Left side plate of a crawler's tail. Datum: the wheel axle; y backwards, z up, in body axes.
- Inner face 22.5 from the centre plane; the slot in the body that takes the tail ends at 31.25. The body's rear face is at y 36.
- M4 screws into a block at (47.5, 9.5) and (47.5, −4.5), a magnet carrier at (58.9, −11.5) and (81.4, −7.1), and a tether bar at (95.5, 1.5) and (95.5, −13).
- M3 screw into the rollers' spindle at (127.5, −14). The rollers are 20 dia and the plate must clear the floor, also in a 300 mm round duct.
- Strong magnets lie 0.5 from the inner face.
- The tether plug's ring, at y 58 to 63.5 and z 8, is turned by finger and thumb.
- Half of a 300 N pull at z 8 passes from bar to block.
- Weight here is welcome. 100 a year.

Magnets this close rule out ordinary steel, which would short their field, and weight is wanted, which rules out aluminium. Stainless 304, 8 mm thick, gives about 0.2 kg and stays inside the slot.

The outline is laser cut. A scallop 26 mm wide, centred at y 68, lets a finger reach the plug's ring. It leaves a strip 15.5 high below it, which carries the tether's pull off centre: 150 N × 20.8 mm over about 295 mm³ with the bevels, plus direct tension, is about 12 MPa.

The lower rear corner has a 6.5 mm radius about the rollers' axis. With rollers of 10 mm radius it clears a flat floor by 3.5. The outer edges are bevelled by 2, so the outer face starts 5.5 above a flat floor, which leaves room where a round duct curves up, and nothing sharp catches on seams.

All seven screws are countersunk, so the outside stays flush. Bevels and countersinks are milled after cutting.

The part in CadQuery (millimetres):

```python
"""Left cheek, drawn flat: x runs backwards and y up from the wheel axle (the brief's y and z), z outwards from the inner face."""

import math
import cadquery as cq

CLEARANCE = {2: 2.4, 2.5: 2.9, 3: 3.4, 4: 4.5}
SUNK_HEAD = 2.24  # ISO 10642: head over thread
TAIL_SEAT = 36
WHEEL_D = 97
WHEEL_R = WHEEL_D / 2
CHEEK_T = 8
CHEEK_TOP = 23
CHEEK_BEVEL = 2
ROLLER_Y = 127.5
ROLLER_Z = -14
ROLLER_D = 20
CHEEK_R = 6.5  # about the rollers' axis: the cheeks clear a flat floor by 3.5, their outer edges by 5.5, and a duct of 250 by 1.2
CHEEK_FRONT, CHEEK_END, CHEEK_BOTTOM = TAIL_SEAT + 0.5, ROLLER_Y + CHEEK_R, ROLLER_Z - CHEEK_R
CHEEK_CORNERS = [(112, CHEEK_TOP, 12), (CHEEK_END, 5, 16), (CHEEK_END, CHEEK_BOTTOM, CHEEK_R)]  # y, z, radius
SCALLOP_Y, SCALLOP_D, CHEEK_EAR_R = 68, 26, 4  # lets finger and thumb at the tether plug's ring
BLOCK_SCREWS = [(47.5, 9.5), (47.5, -4.5)]
BAR_SCREWS = [(95.5, 1.5), (95.5, -13)]
TETHER_Z = 8
MAGNET_T = 10
MAGNET_Y = 58.5
MAGNET_GAP = 12.5
YOKE_T = 6.5
YOKE_SCREWS = (-3, 20)
PITCH = math.degrees(math.asin((WHEEL_R - ROLLER_D / 2) / math.hypot(ROLLER_Y, ROLLER_Z)) + math.atan2(ROLLER_Z, ROLLER_Y))


def on_body(y, z):
    """A place behind the axle and above the floor, in the body's sizes."""
    a = math.radians(PITCH)
    z -= WHEEL_R
    return y * math.cos(a) - z * math.sin(a), y * math.sin(a) + z * math.cos(a)


CHEEK_OUTLINE = [(CHEEK_FRONT, CHEEK_BOTTOM, CHEEK_EAR_R), (CHEEK_FRONT, CHEEK_TOP, CHEEK_EAR_R), *CHEEK_CORNERS]
YOKE_Z = MAGNET_GAP + MAGNET_T
CHEEK_SCREWS = [*BLOCK_SCREWS, *[on_body(MAGNET_Y + y, YOKE_Z + YOKE_T / 2) for y in YOKE_SCREWS], *BAR_SCREWS]

cheek = (
    cq.Workplane("XY")
    .polyline([(y, z) for y, z, _ in CHEEK_OUTLINE])
    .close()
    .extrude(CHEEK_T)
    .pushPoints([(SCALLOP_Y, CHEEK_TOP)])
    .slot2D(2 * (CHEEK_TOP - TETHER_Z) + SCALLOP_D, SCALLOP_D, 90)
    .cutThruAll()
)
for y, z, radius in [*CHEEK_OUTLINE, *[(SCALLOP_Y + side * SCALLOP_D / 2, CHEEK_TOP, CHEEK_EAR_R) for side in (1, -1)]]:
    cheek = cheek.edges("|Z").edges(cq.selectors.NearestToPointSelector((y, z, CHEEK_T / 2))).fillet(radius)

result = (
    cheek.faces(">Z")
    .edges()
    .chamfer(CHEEK_BEVEL)
    .faces(">Z")
    .workplane(origin=(0, 0, CHEEK_T))
    .pushPoints(CHEEK_SCREWS)
    .cskHole(CLEARANCE[4], SUNK_HEAD * 4, 90)
    .pushPoints([(ROLLER_Y, ROLLER_Z)])
    .cskHole(CLEARANCE[3], SUNK_HEAD * 3, 90)
)
```
